An adapter between a spindle and a 100 mm chuck. Heights count from the face of the spindle's head, z = 0, positive toward the chuck.

- Spindle: head 48 mm across, 5.5 mm thick, below z = 0. A register of 19.98 mm stands 5 mm up. Six M4 threads lie on a 38 mm circle.
- Chuck: its back lies at z = 4, with a recess 72 mm across and 3.5 mm deep. Inside, a cover starts at z = 8. Three M8 screws on an 84 mm circle come through from the front and stand 9 mm out of its back.
- Below, a fixed ring (49 mm inside, 59 mm outside) reaches up to z = -0.5 from a fixed face at z = -6.5, 80 mm across. The two should together keep fine dust out.
- Tipping moment 38 N m, torque 3 N m.
- 400 a year.

Two registers must share one axis, so this is a turned disc of C45 with bore and spigot ground in one holding. The bore is 20 mm. The spigot is 71.98 mm across and 3 mm high, and it stops 1 mm short of the chuck's cover.

The M8 screws set the thickness. They stand out 9 mm, so the 100 mm flange is 9.5 mm thick and tapped right through. The screws use nearly all of it and do not reach the fixed face, which lies 1 mm further down.

From below, a recess 60 mm across and 5.5 mm deep swallows the spindle's head and the fixed ring. It leaves 0.5 mm round and above the ring, and grease fills this path against dust.

Over the head 7 mm of steel remains. The M4 heads sink 4.2 mm into it, which leaves 2.8 mm beneath them. The moment loads the worst screw with 2 x 38,000 / (6 x 19) = 670 N, well below its preload.

The model, in build123d:

```python
"""Back plate."""

from math import cos, radians, sin
from build123d import *

CLEAR = {2: 2.4, 3: 3.4, 4: 4.5, 5: 5.5, 6: 6.6, 8: 9}
COUNTERBORE = {4: 8, 5: 9.5, 6: 11, 8: 14}
EDGE = 0.5  # the usual chamfer
HOUSING_TOP = 42
HOUSING_BOTTOM = -26
DISC_D = 48
DISC_T = 5.5
REGISTER_D = 20
DISC_CIRCLE, DISC_SCREWS, DISC_SEAT = 38, 6, 4.2  # M4
DAM_W, DAM_GAP = 5, 0.5  # the fixed ring that reaches up into the back plate: a greased labyrinth
NECK_H = 10.5
NECK_GAP = 1
FLANGE_T = 9.5
SPIGOT_H, SPIGOT_PLAY = 3, 0.02
HOUSING_H = HOUSING_TOP - HOUSING_BOTTOM
NECK_Z = HOUSING_H + NECK_H
FLANGE_Z = NECK_Z + NECK_GAP
CHUCK_Z = FLANGE_Z + FLANGE_T
DISC_Z = FLANGE_Z + DISC_T
DAM_BORE = DISC_D + 2 * DAM_GAP
DAM_D = DAM_BORE + 2 * DAM_W
CHUCK_D = 100
RECESS_D = 72
MOUNT_CIRCLE = 84
MOUNT_ANGLE = 30


def polar(r, angle, centre=(0, 0)):
    return centre[0] + r * cos(radians(angle)), centre[1] + r * sin(radians(angle))


def ring(circle, n, start=0):
    return [polar(circle / 2, start + 360 * k / n) for k in range(n)]


def turned(profile):
    """A solid of revolution about z, from its (radius, z) corners."""
    with BuildPart() as part:
        with BuildSketch(Plane.XZ):
            Polygon(*profile, align=None)
        revolve(axis=Axis.Z)
    return part.part


def back_plate_profile():
    """The outside, upward. The face of the spindle's head, z = 0 in the brief, lies at DISC_Z = 85 here. It takes a plain chuck 100."""
    rim, spigot, top = CHUCK_D / 2, (RECESS_D - SPIGOT_PLAY) / 2, CHUCK_Z + SPIGOT_H
    return [(rim - EDGE, FLANGE_Z), (rim, FLANGE_Z + EDGE), (rim, CHUCK_Z - EDGE), (rim - EDGE, CHUCK_Z),
            (spigot, CHUCK_Z), (spigot, top - EDGE), (spigot - EDGE, top)]


bore, recess, top = REGISTER_D / 2, DAM_D / 2 + DAM_GAP, CHUCK_Z + SPIGOT_H
with BuildPart() as plate:
    add(turned([(bore, DISC_Z), (recess, DISC_Z), (recess, FLANGE_Z), *back_plate_profile(), (bore, top)]))
    with Locations((0, 0, top)), Locations(*ring(DISC_CIRCLE, DISC_SCREWS)):
        CounterBoreHole(CLEAR[4] / 2, COUNTERBORE[4] / 2, DISC_SEAT)
    with Locations((0, 0, CHUCK_Z)), Locations(*ring(MOUNT_CIRCLE, 3, MOUNT_ANGLE)):
        Hole(4)  # tapped M8, as the chuck is screwed on from the front

result = plate.part
```
